- Purpose: a trim plate that hides the camera module of a small drone and leaves only its lens in view.
- Seat: a recess 10.4 x 12.8 mm at its mouth and 10.3 x 12.7 mm at its floor, 1.0 mm deep, with corners of 1.6 mm radius.
- In the middle of the floor is a 5.3 mm hole. The lens, 4.3 mm across, comes through it and ends 1.0 mm above the floor. Its module has 0.05 mm of play a side until it is glued, so the lens can stand that much off centre.
- The plate must not touch the lens or cut into its wide view, and should keep a flat surface off the glass.
- It is fitted from the front and glued in, carries no load, and is seen from close by.
- Conditions: dry air, 0 to 40 °C. Quantity: 60,000 a year.

The plate has to be opaque and neat. Moulded ABS gives that, and the lens looks out through an open hole, so no clear window can scratch or reflect in front of it.

It measures 10.2 x 12.6 mm with 1.6 mm corners, which leaves at least 0.05 mm a side at the recess's floor. That is a loose fit, so glue on the floor holds it. At 1 mm thick it fills the recess and its face is level with the lens's tip. The hole is 4.8 mm, so it clears a centred lens by 0.25 mm all round and covers half of the gap between the lens and the 5.3 mm hole behind. It widens slightly towards the front.

The lens needs that much room. Plate and lens can each sit 0.05 mm off centre both ways, which is 0.07 mm diagonally and 0.14 mm together. A 4.5 mm hole would hide more, but with only 0.1 mm all round they could touch; 4.8 mm leaves 0.11 mm at worst.

A ring 5.7 mm across stands 0.2 mm above the face, and so above the glass. A flat surface laid on the plate meets the ring first, and at that height it hardly enters the view.

CAD program (build123d, mm):

```python
"""Lens plate. The camera's own lens looks out through its hole, inside a low ring."""

import math
from build123d import *

DRAFT = 1.0
UP = (Align.CENTER, Align.CENTER, Align.MIN)
PLATE = (5.2, 6.4, 1.6)
LENS = (4.3, 2.1)


def tan(angle):
    return math.tan(math.radians(angle))


def ring(corners):
    """A closed wire through (point, radius) corners."""
    spots, runs, edges = [Vector(p) for p, _ in corners], [], []
    for k, (at, (_, radius)) in enumerate(zip(spots, corners)):
        back, on = (spots[k - 1] - at).normalized(), (spots[(k + 1) % len(spots)] - at).normalized()
        half = back.get_angle(on) / 2
        reach, rise = radius / tan(half), radius / math.sin(math.radians(half)) - radius
        runs.append((at + back * reach, at + (back + on).normalized() * rise, at + on * reach) if radius else (at,))
    for run, after in zip(runs, runs[1:] + runs[:1]):
        if len(run) > 1:
            edges.append(Edge.make_three_point_arc(*run))
        edges.append(Edge.make_line(run[-1], after[0]))
    return Wire(edges)


def inset(plan, by):
    """An anticlockwise plan of (x, y, corner radius), moved inward."""
    moved = []
    for k, (x, y, radius) in enumerate(plan):
        here = Vector(x, y)
        a, b = (here - Vector(*plan[k - 1][:2])).normalized(), (Vector(*plan[(k + 1) % len(plan)][:2]) - here).normalized()
        there = here + Vector(-a.Y - b.Y, a.X + b.X) * (by / (1 + a.dot(b)))
        moved.append((there.X, there.Y, radius and max(radius - math.copysign(1, a.cross(b).Z) * by, 0.2)))
    return moved


def oblong(x0, x1, y0, y1, radius=0):
    return [(x0, y0, radius), (x1, y0, radius), (x1, y1, radius), (x0, y1, radius)]


def stack(*levels, at=Plane.XY):
    """A solid through (plan, height) levels; a height may be a function of y."""
    return Solid.make_loft([ring([(at.from_local_coords((x, y, z(y) if callable(z) else z)), r) for x, y, r in plan]) for plan, z in levels], ruled=True)


def prism(plan, z0, z1, draft=DRAFT, at=Plane.XY):
    """The plan, true at z0, drawn to z1 and narrowing by the draft."""
    return stack((plan, z0), (inset(plan, abs(z1 - z0) * tan(draft)), z1), at=at)


def post(d, spot, z0, z1, draft=DRAFT, at=Plane.XY):
    """A boss or cored hole, d across at z0 and narrowing toward z1."""
    base = Plane(at.from_local_coords((*spot, z0)), x_dir=at.x_dir, z_dir=at.z_dir * math.copysign(1, z1 - z0))
    return Solid.make_cone(d / 2, d / 2 - abs(z1 - z0) * tan(draft), abs(z1 - z0), base) if draft else Solid.make_cylinder(d / 2, abs(z1 - z0), base)


half, high, r = PLATE
with BuildPart() as plate:
    add(prism(oblong(-half + 0.1, half - 0.1, -high + 0.1, high - 0.1, r), 0, 1))
    Cylinder(LENS[0] / 2 + 0.7, 1.2, align=UP)
    add(post(LENS[0] + 0.5, (0, 0), 0, 2, -DRAFT), mode=Mode.SUBTRACT)  # plate and lens can be 0.14 out of line

result = plate.part
```
